This is the chassis of a 57 g folding toy quadcopter, used outdoors and often dropped from 1 m. We need 200,000 a year. Datum: ground level under the centre of the rotors, nose toward −y, z up, mm.
- Four arms turn 125° about vertical axes at (±23.5, ±29), and the shell stops them both open and folded. Their undersides are at z = 22.5 and must be able to sink 0.45. A spring 4.8 across pushes each up with 4.6 N from z = 21.1. Two 0.8 mm motor leads run from each to the circuit board.
- The cover meets the shell at z = 24.9 along the flanks.
- A battery pack slides in from the tail to y = −16.2. It spans z = 11.7 to 23.3, is 22.4 wide below and 25.8 above, and must not enter inverted. The shell holds the plug that it meets, 6 wide and 3.8 high, at z = 19.7. The pack's latch, 8.6 wide, catches at y = 30.6.
- A circuit board lies at z = 27.9, with holes at (±10.2, −4.5) and (±10.2, 10).
- A camera 6 square looks down at y = −20.5.
- Two 3 mm lamps face forward at x = ±13.4, z = 26.
- A tilting camera's bracket, 25.6 wide, fits under the nose against a wall at y = −24.7. Two pegs 1.8 across, at x = ±10.7, z = 18.5, locate it, and two screws from above at (±10.7, −27.8) hold it.
- A video module, 16 wide and 22 long, lies at z = 25.4 with its centre at y = −20.

One ABS moulding carries the arms, pack, board, cameras and lamps, and the cover closes it. The mould parts at the cover's seam. Two slides do the rest: one draws the battery tunnel out at the tail, the other forms the lamp holes and two locating holes for the bracket at the front.

The tunnel widens toward the tail by 0.52° on each face so that its core lets go. Its lower corners are filled to 11.35 mm from the centre. The pack's 12.9 mm upper half cannot pass there, so it is refused upside down. The tunnel's roof becomes a deck, and the board's posts rise from it.

Each arm gets a tapered post, 3.4 mm at its foot, with a pilot hole for a screw from above and a shallow seat round it for the spring. The gap for the arm starts at z = 22.05, which gives the 0.45 mm of sink. Most walls are 1.05 mm, and those round the tunnel are 0.9 to 1.6 mm. With square edges on the belly, the tunnel's filled corners would be up to 2.9 mm thick: they would leave sink marks and take over seven times as long to cool as a 1.05 mm wall. So the belly's two lower edges are bevelled from y = −15 to the tail, 2.5 mm in and 4 mm up, which leaves 0.9 to 1.4 mm there. Six slots in the belly air the tunnel, and a wide window in the deck saves weight.

CAD program (CadQuery, mm):

```python
"""Lower shell."""

from math import acos, atan2, copysign, cos, degrees, hypot, radians, sin, sqrt, tan
import cadquery as cq

PIVOT_X, PIVOT_Y = 23.5, 29  # the four fold pivots
SWEEP = 35  # an open arm, from square to the body
FOLD = 90 + SWEEP
TILT_Y = -31.5
TILT_Z = 14.6
WALL, DRAFT = 1.05, 1
PILOT_D = 1.1
CLEAR_D = 1.6
HEAD_BORE = 3
SEAM = 24.9
TRAY_BOTTOM = 20.2
BELLY_BOTTOM = 10.3
FLANK = 15.2
EAR_R = 5
EAR_ROOT_Y = 16
EAR_NECK = (17.8, 31)
TAIL = (14.5, 32.8)
SHOULDER = [(12, -5), (19.1, -13.9), (18, -33.3), (9.9, -41.6)]
NOSE_Y, NOSE_SEAM, NOSE_LEAN = -42.8, 30.6, 0.9
NOSE_STEP = (-33.9, -34.6)  # where the seam climbs to the nose: y at its foot and at its top
CHIN = ((-41.3, 27.2), (-34, TRAY_BOTTOM))  # the slope under the nose
BELLY_TOP_PLAN, BELLY_BOTTOM_PLAN = (15, -34.2, 28), (14.5, -27.7, 21.5)  # half width, front, rear
BELLY_BEVEL = (2.5, 4, -15)  # how far in and up the belly's lower edges are cut, and the y from which they are cut to the tail
RECESS_X, RECESS_Y, RECESS_Z = 13, -24.7, 21.5  # the camera's place under the nose
WINDOW_X = 19.3  # inner end of the gap between the ears
NOSE_SLOT = (4, 1.4, 0.3)
LAMP_X, LAMP_Z, LAMP_D, LAMP_SEAT = 13.4, 26, 3, -34
LAMP_PAD_X = (10.8, 15.3)  # a lamp's seat ends inboard of the upper shell's wall
ARM_BOTTOM = 22.5
END_PLAY = 0.45
ROOT_R = 3.8
HEEL_ANGLE = 70
POST_D = 3.4
POST_TOP = 28.8
PIVOT_SEAT = 29.8
LUG_ANGLES = (75, 105)
SPRING_D = 4.8
SPRING_Z = TRAY_BOTTOM + 0.9
WELL_D = SPRING_D + 0.3
CLIP = (15.55, 21.4)
CLIP_Z = 25.1
CLIP_GAP = 1.5
BARREL_X = 8.6
CHEEK_R = 5.5
CHEEK_GAP = 0.15
LENS_HOLE = 3.7
YOKE_SCREW_X, YOKE_SCREW_Y, YOKE_SEAT = 10.7, 3.7, 21.2  # two screws from above
YOKE_PEG_D = 1.8
YOKE_PEG_Z = 3.9
SENSOR = 6
TUNNEL_Y, TUNNEL_X, TUNNEL_Z, TUNNEL_DRAFT = (-16.3, 34), (13.25, 13.7), (11.6, 23.5), 0.52
TUNNEL_KEY, MOUTH = (11.35, 14.6), (1.6, 0.4)  # the filled corners that refuse a pack upside down; length and depth of the lead-in
PACK_X = (11.2, 12.9)
TAB_W = 9
LATCH_Y = 30.6
LATCH_PLAY = 0.3
PLUG_Z = 19.7
PLUG_W = 6
PLUG_H = 3.8
LOWER_CAMERA_Y = -20.52
VIDEO = (16, 22, 0.8)
TAPE_T = 0.5
BOARD_Z = 27.9
BOARD_T = 0.8
BOARD_TOP = BOARD_Z + BOARD_T
BOARD_SCREWS, BOARD_PEGS, PEG_D = [(-10.2, -4.5), (10.2, 10)], [(10.2, -4.5), (-10.2, 10)], 1.4
BOARD_RESTS, REST_D = [(-12.4, 20), (12.4, 20)], 2.2  # they take the push on the rear motors' plugs
CORNERS = {"front left": (1, -1), "front right": (-1, -1), "rear left": (1, 1), "rear right": (-1, 1)}  # as the aircraft flies
BOTTOM = (True, True, False)


def polar(r, angle, centre=(0, 0)):
    return centre[0] + r * cos(radians(angle)), centre[1] + r * sin(radians(angle))


def both_sides(half):
    return half + [(-x, y) for x, y in reversed(half)]


def outline(points, z):
    return cq.Wire.makePolygon([(x, y, z) for x, y in points], close=True)


def across(points, y):
    """An upright outline at y, through (x, z)."""
    return cq.Wire.makePolygon([(x, y, z) for x, z in points], close=True)


def lofted(*sections):
    return cq.Solid.makeLoft(list(sections), True)


def inset(points, by):
    """The corners of a plan whose sides have moved in."""
    following = points[1:] + points[:1]
    turn = sum(x0 * y1 - x1 * y0 for (x0, y0), (x1, y1) in zip(points, following))
    ways = []
    for (x0, y0), (x1, y1) in zip(points, following):
        length = hypot(x1 - x0, y1 - y0)
        ways.append(((x1 - x0) / length, (y1 - y0) / length))
    corners = []
    for (x, y), (ux, uy), (vx, vy) in zip(points, ways[-1:] + ways[:-1], ways):
        step = copysign(by, turn) / (ux * vy - uy * vx)
        corners.append((x + step * (vx - ux), y + step * (vy - uy)))
    return corners


def flat_sided(plan0, z0, plan1, z1):
    """A body between two level plans whose sides are parallel."""
    a = [(x, y, z0) for x, y in plan0]
    b = [(x, y, z1) for x, y in plan1]
    sides = [[a[i - 1], a[i], b[i], b[i - 1]] for i in range(len(a))]
    faces = [cq.Face.makeFromWires(cq.Wire.makePolygon(ring, close=True)) for ring in [a, b, *sides]]
    return cq.Solid.makeSolid(cq.Shell.makeShell(faces))


def drafted(points, z0, z1, angle=DRAFT):
    """A plan raised or sunk from z0 to z1, narrowing on its way."""
    return flat_sided(points, z0, inset(points, abs(z1 - z0) * tan(radians(angle))), z1)


def slot(length, width):
    """A vent's plan, with cut corners."""
    x, y, cut = length / 2, width / 2, 0.6
    return both_sides([(x - cut, -y), (x, -y + cut), (x, y - cut), (x - cut, y)])


def tapered(a, b):
    """A block between two level rectangles (x0, x1, half width in y, z)."""
    return lofted(*[outline([(x0, -half), (x1, -half), (x1, half), (x0, half)], z) for x0, x1, half, z in (a, b)])


def turned(points):
    """A body of revolution about z through (r, z)."""
    return cq.Workplane("XZ").polyline(points).close().revolve(360, (0, 0, 0), (0, 1, 0)).val()


def taper_pin(d, z0, z1, angle=0.6):
    """A post, or the core pin of a hole: d across at z0 and thinner toward z1."""
    return turned([(0, z0), (d / 2, z0), (d / 2 - abs(z1 - z0) * tan(radians(angle)), z1), (0, z1)])


def sector(r0, r1, a0, a1, z0, z1, angle):
    """A drafted rib along an arc about z."""
    lean = abs(z1 - z0) * tan(radians(angle))
    ring = turned([(r0, z0), (r1, z0), (r1 - lean, z1), (r0 + lean, z1)])
    return cq.Workplane(obj=ring).intersect(drafted([(0, 0), polar(2 * r1, a0), polar(2 * r1, a1)], z0, z1, angle))


def placed(shape, *spots):
    """Copies of a feature, one at each spot."""
    return cq.Workplane().newObject([shape.moved(cq.Location(cq.Vector(*spot))) for spot in spots])


def at_corners(shape):
    """A feature of the front left hinge, at all four hinges."""
    front = [shape, shape.mirror("YZ")]
    return cq.Workplane().newObject(front + [s.mirror("XZ") for s in front])


HINGE = (PIVOT_X, -PIVOT_Y)
PIVOTS = [(sx * PIVOT_X, sy * PIVOT_Y) for sx, sy in CORNERS.values()]
YOKE_SCREWS, YOKE_TOP = [(side * YOKE_SCREW_X, TILT_Y + YOKE_SCREW_Y) for side in (-1, 1)], TILT_Z + CHEEK_R - 0.03


def tangent(point, way):
    """The angle at which a line from a point touches the round end of the rear left ear."""
    dx, dy = point[0] - PIVOT_X, point[1] - PIVOT_Y
    return degrees(atan2(dy, dx) + way * acos(EAR_R / hypot(dx, dy)))


EAR_ARC = (tangent((FLANK, EAR_ROOT_Y), 1), tangent(EAR_NECK, -1))


def frame_plan(by=0):
    """The flanks and the four ears, moved in; each ear's round end is left open as far as its pivot."""
    pivot = (PIVOT_X, PIVOT_Y)

    def to_front(points):
        return [(x, -y) for x, y in reversed(points)]

    rear = [(FLANK, EAR_ROOT_Y), *[polar(EAR_R, a, pivot) for a in EAR_ARC], EAR_NECK]
    corners = inset(both_sides([*to_front(rear), *rear, TAIL]), by)
    front_neck, _, _, front_root, root, _, _, neck, tail = corners[:9]
    start, end = [polar(EAR_R - by, a, pivot) for a in EAR_ARC]
    ear = [start, pivot, end]
    return both_sides([front_neck, *to_front(ear), front_root, root, *ear, neck, tail])


def frame_tray(wall, z0, z1):
    """The frame's plan sunk from z0 to z1, narrowing on its way."""
    lean = (z0 - z1) * tan(radians(DRAFT))
    r = EAR_R - wall
    ear = cq.Solid.makeCone(r - lean, r, z0 - z1, angleDegrees=EAR_ARC[1] - EAR_ARC[0])
    ear = ear.moved(cq.Location((PIVOT_X, PIVOT_Y, z1), (0, 0, 1), EAR_ARC[0]))
    return cq.Workplane(obj=flat_sided(frame_plan(wall), z0, frame_plan(wall + lean), z1)).union(at_corners(ear))


def shoulder_plan(z, wall=0, lean=0, side_lean=0):
    """The wide fore body; lean draws its nose back, side_lean its sides in."""
    a, b, c, d = SHOULDER
    a, b = (a[0], a[1] - side_lean), (b[0] - side_lean, b[1])
    c, d = (c[0] - side_lean, c[1] + sqrt(2) * lean - side_lean), (d[0] - 0.4 * lean, d[1] + lean)
    plan = (
        cq.Workplane(origin=(0, 0, z))
        .moveTo(-d[0], d[1])
        .threePointArc((0, NOSE_Y + lean), d)
        .polyline(both_sides([c, b, a]), includeCurrent=True)
        .close()
        .val()
    )
    return plan.offset2D(-wall, "intersection")[0] if wall else plan


def ear_window(z0, z1):
    """The gap in which an arm swings; its first edge is the stop for the open arm."""
    stop = -SWEEP - HEEL_ANGLE
    return drafted([polar(3, stop, HINGE), polar(9, stop, HINGE), (50, -38), (50, -17), (WINDOW_X, -17), (WINDOW_X, -PIVOT_Y)], z0, z1)


def camera_recess(wall=0):
    x, y = RECESS_X + wall + 0.15, RECESS_Y + wall + 0.15
    return drafted(both_sides([(x, y), (x, -50)]), 8, RECESS_Z + wall, 0.6)


def lower_body(wall=0):
    """The outside of the lower shell, or the room that lies a wall inside it."""
    over = 1 if wall else 0
    (chin_y, chin_z), (throat_y, throat_z) = CHIN
    nose = lofted(shoulder_plan(TRAY_BOTTOM, wall, NOSE_LEAN, 0.2), shoulder_plan(NOSE_SEAM + over, wall, 0.1, 0.02))
    slope = [(-50, chin_z + wall), (chin_y + 0.4 * wall, chin_z + wall), (throat_y + 0.4 * wall, throat_z + wall), (0, throat_z + wall), (0, 5), (-50, 5)]
    body = cq.Workplane(obj=nose).cut(cq.Workplane("YZ").polyline(slope).close().extrude(25, both=True))
    tray = frame_tray(wall, SEAM + over, TRAY_BOTTOM + wall)
    if not wall:
        step = [(NOSE_STEP[0] - 0.1, SEAM), (NOSE_STEP[1] - 0.1, NOSE_SEAM + 1), (0, NOSE_SEAM + 1), (0, SEAM)]
        body = body.cut(cq.Workplane("YZ").polyline(step).close().extrude(25, both=True))
        tray = tray.faces("<Z").edges().chamfer(0.6)
    plans = [inset(both_sides([(x, rear), (x, front + 1.2), (x - 0.8, front)]), wall) for x, front, rear in (BELLY_BOTTOM_PLAN, BELLY_TOP_PLAN)]
    belly = lofted(outline(plans[0], BELLY_BOTTOM + wall), outline(plans[1], TRAY_BOTTOM + 0.7 + wall))
    return body.union(tray).union(belly).cut(camera_recess(wall))


def tunnel_growth(y):
    return (y - TUNNEL_Y[0]) * tan(radians(TUNNEL_DRAFT))


def battery_tunnel():
    (floor, ceiling), (length, depth), end = TUNNEL_Z, MOUTH, TUNNEL_Y[1]
    sections = []
    for y in TUNNEL_Y:
        grow = tunnel_growth(y)
        sections.append(across(both_sides([(TUNNEL_KEY[0] + grow / 2, floor - grow), (TUNNEL_X[0] + grow, TUNNEL_KEY[1]), (TUNNEL_X[1] + grow, ceiling + grow)]), y))
    tunnel = cq.Workplane(obj=lofted(*sections))
    for edge, z, out, half in ((BELLY_BOTTOM_PLAN[2] + 0.5, floor, -1, TUNNEL_KEY[0]), (TAIL[1], ceiling, 1, PACK_X[1] + 0.3)):  # lead-ins at the mouth
        sections = []
        for y, flare in ((edge - length, -0.05), (edge, depth), (end, depth)):
            x = half + (y - edge) * 0.01
            sections.append(across(both_sides([(x, z - out), (x, z + out * (tunnel_growth(y) + flare))]), y))
        tunnel = tunnel.union(lofted(*sections))
    return tunnel


def lower_room():
    """The nose, the bay ahead of the battery and the hollows of the ears."""
    x = FLANK - 0.1
    return lower_body(WALL).cut(drafted(both_sides([(x + 0.2, TUNNEL_Y[0] + 0.2), (x + 0.2, 40)]), 9, 33, 0.6))


def belly_bevels():
    """They keep the tunnel's filled corners from being thick; the bay ahead of them has a thin wall already."""
    (inward, up, front), half = BELLY_BEVEL, BELLY_BOTTOM_PLAN[0]
    slope = (inward + 0.2) / up  # the belly's side leans out by 0.2 on the way
    bevel = tapered((half - inward - slope, half + 3, 25.05, BELLY_BOTTOM - 1), (half - inward + slope * (up + 1), half + 3, 24.95, BELLY_BOTTOM + up + 1))
    bevel = bevel.moved(cq.Location((0, front + 25, 0)))
    return cq.Workplane().newObject([bevel, bevel.mirror("YZ")])


def lower_notches():
    """What is open from above: arm gaps, and the deck's windows for the plug, the latch and lightness."""
    windows = [(3.3, TUNNEL_Y[0] - 0.5, -12), (7.8, -7, 25), (TAB_W / 2 + 0.3, LATCH_Y - 3, LATCH_Y + LATCH_PLAY)]
    return at_corners(ear_window(SEAM + 1, ARM_BOTTOM - END_PLAY)).add([drafted(both_sides([(x, y0), (x, y1)]), SEAM, TUNNEL_Z[1] - 0.2, 3) for x, y0, y1 in windows])


def lower_holes():
    """What is open from below: the lower camera's window, the flex's window, the battery's vents and the yoke's screw holes."""
    lens = placed(taper_pin(LENS_HOLE + 0.1, BELLY_BOTTOM - 0.5, BELLY_BOTTOM + WALL, 2), (0, LOWER_CAMERA_Y))
    flex = drafted(both_sides([(3.5, TILT_Y + 0.5), (3.5, RECESS_Y - 1.2)]), RECESS_Z - 0.5, RECESS_Z + WALL, 3)
    vents = placed(drafted(slot(19, 4.2), BELLY_BOTTOM - 0.5, TUNNEL_Z[0] + 0.1, 3), *[(0, y) for y in range(-13, 18, 6)])
    screws = placed(taper_pin(CLEAR_D + 0.03, YOKE_TOP - 0.5, YOKE_SEAT), *YOKE_SCREWS)
    return lens.add(flex).add(vents).add(screws)


def lamp_hole(side, length=7):
    return cq.Solid.makeCylinder(LAMP_D / 2 + 0.05, length, cq.Vector(side * LAMP_X, LAMP_SEAT + 0.05, LAMP_Z), cq.Vector(0, -1, 0))


def yoke_peg_holes(length=2):
    """Each is the tip of a stepped pin, whose shoulder forms the lead-in."""
    r = YOKE_PEG_D / 2 + 0.05
    pin = turned([(0, WALL + 0.2), (r, WALL + 0.2), (r, 0.3), (r + 0.45, -0.15), (r + 0.45 + 0.01 * length, -length), (0, -length)])
    return placed(pin.rotate(cq.Vector(0, 0, 0), cq.Vector(1, 0, 0), -90), *[(x, RECESS_Y, TILT_Z + YOKE_PEG_Z) for x, _ in YOKE_SCREWS])


def yoke_counterbores():
    return placed(taper_pin(HEAD_BORE + 0.05, RECESS_Z + WALL + 0.1, YOKE_SEAT, 1), *YOKE_SCREWS)


def pivot_post():
    """The post of the front left hinge, the rib that catches the root's tail in a landing, and the rib that ends the fold."""
    floor = TRAY_BOTTOM + WALL / 2
    post = (
        cq.Workplane(obj=taper_pin(POST_D, floor, POST_TOP, 0.5))
        .edges(">Z")
        .chamfer(0.25)
        .union(sector(ROOT_R - 1, ROOT_R + 0.05, 150, 200, floor, ARM_BOTTOM - END_PLAY, 0.5))
        .union(sector(ROOT_R + 0.2, EAR_R + 0.1, LUG_ANGLES[1] + FOLD, LUG_ANGLES[1] + FOLD + 22, floor, SEAM, 0.5))
    )
    return post.val().moved(cq.Location((HINGE[0], HINGE[1], 0), (0, 0, 1), -SWEEP))


def lead_clip():
    """The fork at the front left hinge that keeps the pull of folding off the motor's plug."""
    top = CLIP_Z + 1.8
    clip = cq.Workplane(obj=tapered((-0.62, 0.62, 1.95, TRAY_BOTTOM + WALL / 2), (-0.55, 0.55, 1.88, top)))
    clip = clip.cut(cq.Workplane(origin=(0, 0, CLIP_Z)).box(3, CLIP_GAP, 3, centered=BOTTOM))
    return clip.val().moved(cq.Location((CLIP[0], -CLIP[1], 0)))


def make_lower_shell():
    shell = lower_body().cut(lower_room()).cut(belly_bevels())
    # bulkhead and ribs: the lower camera's pocket, and the slot for the battery plug
    floor, face = BELLY_BOTTOM + WALL / 2, TUNNEL_Y[0]
    shell = shell.union(drafted(both_sides([(7, face + 0.8), (7, face - 1.15)]), floor, SEAM, 0.5))
    shell = shell.cut(battery_tunnel())
    for side in (-1, 1):
        x = side * (SENSOR / 2 + 0.7)
        shell = shell.union(drafted([(x - 0.55, RECESS_Y + 0.6), (x + 0.55, RECESS_Y + 0.6), (x + 0.55, face - 0.5), (x - 0.55, face - 0.5)], floor, PLUG_Z - 1, 0.5))
        # takes the push on the plug's flange
        shell = shell.union(placed(tapered((-1.1, 1.1, 0.65, floor), (-0.97, 0.97, 0.52, SEAM)), (side * (SENSOR / 2 + 1.25), face - 2.8)))
    plug = tapered((-PLUG_W / 2 - 0.1, PLUG_W / 2 + 0.1, 1, 0), (-PLUG_W / 2 - 0.2, PLUG_W / 2 + 0.2, 1, 8))
    shell = shell.cut(placed(plug, (0, face - 0.5, PLUG_Z - PLUG_H / 2)))
    flange = tapered((-5.5, 5.5, 0.58, 0), (-5.6, 5.6, 0.66, 8))
    shell = shell.cut(placed(flange, (0, face - 1.6, PLUG_Z - PLUG_H / 2)))
    shell = shell.cut(lower_notches())
    shell = shell.cut(placed(cq.Solid.makeCylinder(WELL_D / 2, 1), *[(x, y, SPRING_Z) for x, y in PIVOTS]))  # the springs' seats
    shell = shell.union(at_corners(pivot_post()).add(at_corners(lead_clip())))
    shell = shell.cut(placed(taper_pin(PILOT_D + 0.04, POST_TOP, PIVOT_SEAT - 5.8, 0.5), *PIVOTS))
    # posts of the flight board, lips along the flanks and rests for the video module
    shell = shell.union(placed(taper_pin(3.2, SEAM - 0.3, BOARD_Z, 1), *BOARD_SCREWS, *BOARD_PEGS))
    shell = shell.union(placed(taper_pin(REST_D, SEAM - 0.3, BOARD_Z, 1), *BOARD_RESTS))
    shell = shell.cut(placed(taper_pin(PILOT_D + 0.04, BOARD_Z, TUNNEL_Z[1], 0.5), *BOARD_SCREWS))
    peg = turned([(0, BOARD_Z), (PEG_D / 2, BOARD_Z), (PEG_D / 2, BOARD_TOP), (PEG_D / 2 - 0.3, BOARD_TOP + 0.4), (0, BOARD_TOP + 0.4)])
    shell = shell.union(placed(peg, *BOARD_PEGS))
    shell = shell.union(cq.Workplane(origin=(0, 4, SEAM)).rarray(2 * (FLANK - WALL - 0.1) - WALL, 1, 2, 1).box(WALL, 18, 1, centered=BOTTOM))
    rest = tapered((-0.5, 0.5, 2, 0), (-0.45, 0.45, 1.95, SEAM + TAPE_T - RECESS_Z - WALL / 2))
    shell = shell.union(placed(rest, *[(side * (VIDEO[0] - 3) / 2, TILT_Y + 3, RECESS_Z + WALL / 2) for side in (-1, 1)]))
    middle = lower_body(WALL / 2)
    for side in (-1, 1):  # seats for the lamps' flanges
        x0, x1 = sorted(side * x for x in LAMP_PAD_X)
        pad = placed(tapered((x0, x1, 3.05, TRAY_BOTTOM), (x0 + 0.1, x1 - 0.1, 2.97, LAMP_Z + 2.6)), (0, LAMP_SEAT - 3))
        shell = shell.union(pad.intersect(middle)).cut(lamp_hole(side))
        x0, x1, y0, y1 = side * (BARREL_X + CHEEK_GAP), side * (RECESS_X + 0.5), TILT_Y + YOKE_SCREW_Y - 2.3, RECESS_Y + 0.5  # pads for the yoke
        shell = shell.union(drafted([(x0, y0), (x1, y0), (x1, y1), (x0, y1)], RECESS_Z + 0.1, YOKE_TOP))
    length, width, depth = NOSE_SLOT
    nose_slot = tapered((-length / 2 - 0.1, length / 2 + 0.1, width / 2 + 0.5, CHIN[0][1] - 1), (-length / 2, length / 2, width / 2 + 0.1, CHIN[0][1] + depth))
    shell = shell.cut(placed(nose_slot, (0, CHIN[0][0] - width / 2)))
    return shell.cut(lower_holes().add(yoke_peg_holes()).add(yoke_counterbores()))


result = make_lower_shell()
```
